Two clear panes close the left and right ends of the guard round a turning plate store. Design one that serves both ends.

Take y from the tower's middle toward the rear and z from the deck the pane stands on. The roof rests at z = 642. At the front an aluminium jamb fills y = -193 to -178; at the rear the deck ends at y = 193, and the pane has to cover the edge of the rear pane there. Aluminium corner blocks behind the pane have M4 threads at y = -165.5 and 175.5, z = 12.5 and 629.5; the screws have 12 mm washers. The pane's inner face lies 195 mm from the rotor's axis, and the rotor sweeps a radius of 182 mm.

Someone leaning on the roof with 150 N puts 75 N along this pane's top edge. The room is at 10 to 40 °C, and the guard is wiped daily with 70% ethanol. That makes 300 panes a year.

Ethanol would craze acrylic, so the pane is polycarbonate. It is routed from 5 mm sheet, which needs no tool at 300 a year.

The outline is 371 x 640.5 mm. It starts behind the jamb and runs to the deck's rear edge, where it covers the end of the rear pane but for the top 1.5 mm.

The 75 N at the top want to tip the pane in its own plane. With the lower screws 341 mm apart, each of them sees 75 x 642 / 341 = 141 N, which is 7 MPa on a 4 mm screw in 5 mm sheet.

The lower two holes are 5 mm for M4, the upper two 6 mm. Over the 617 mm between upper and lower screws, polycarbonate grows about 0.8 mm more than the aluminium jamb in 30 K. Standing on the deck, the pane can only grow upward, and upper holes of 5 mm would have just 0.5 mm of play that way: their screws would hold it back and bow it. At 6 mm they have 1 mm of play upward. The upper screws are tightened only lightly, so that the pane can slide under their washers. A pane that filled the whole 642 mm from deck to roof could grow 0.9 mm more than the jamb and would have no gap for it: it would bow or push the roof up. So the top edge stops 1.5 mm below the roof, at z = 640.5; the upper holes still lie 11 mm from that edge, or 1.8 diameters, and the 75 N pull along it, not toward it. The washers cover the larger holes. The lower holes' centres are no nearer than 12.5 mm to an edge, or 2.5 diameters. There is also a slot of 160 x 5 mm at a height of 490 mm.

CAD program (build123d, mm):

```python
"""End pane, drawn flat: x here is the brief's y, and y is its z."""

from build123d import *

GUARD_L = 386
PANE = 5
PANE_H = 642  # from deck to roof
TOP = PANE_H - 1.5  # the pane grows more than the aluminium, and needs a gap under the roof
JAMB = 15
BLOCK = 25
GY = GUARD_L / 2
BLOCK_YS = (JAMB + BLOCK / 2 - GY, GY - PANE - BLOCK / 2)
BLOCK_ZS = (BLOCK / 2, PANE_H - BLOCK / 2)
SLOT_L, SLOT_W, SLOT_Z = 160, 5, 490
UPPER_D = 6  # the upper holes rise past their screws as the pane grows
UP = Rot(0, 0, 0)


def seats(points, z, way=UP):
    """Places on a level face; way is the side that the screws come from."""
    return [Pos(x, y, z) * way for x, y in points]


def drill(d, places, depth=None):
    with Locations(*places):
        Hole(d / 2, depth)


def pane(shape, d, holes):
    with BuildPart() as sheet:
        extrude(shape, PANE, dir=(0, 0, 1))
        drill(d, seats(holes, PANE))
    return sheet.part


with BuildSketch() as shape:
    Polygon((JAMB - GY, 0), (GY, 0), (GY, TOP), (JAMB - GY, TOP), align=None)
    with Locations((0, SLOT_Z)):
        SlotOverall(SLOT_L, SLOT_W, mode=Mode.SUBTRACT)
    with Locations(*[(y, BLOCK_ZS[1]) for y in BLOCK_YS]):
        Circle(UPPER_D / 2, mode=Mode.SUBTRACT)

result = pane(shape.sketch, 5, [(y, BLOCK_ZS[0]) for y in BLOCK_YS])
```
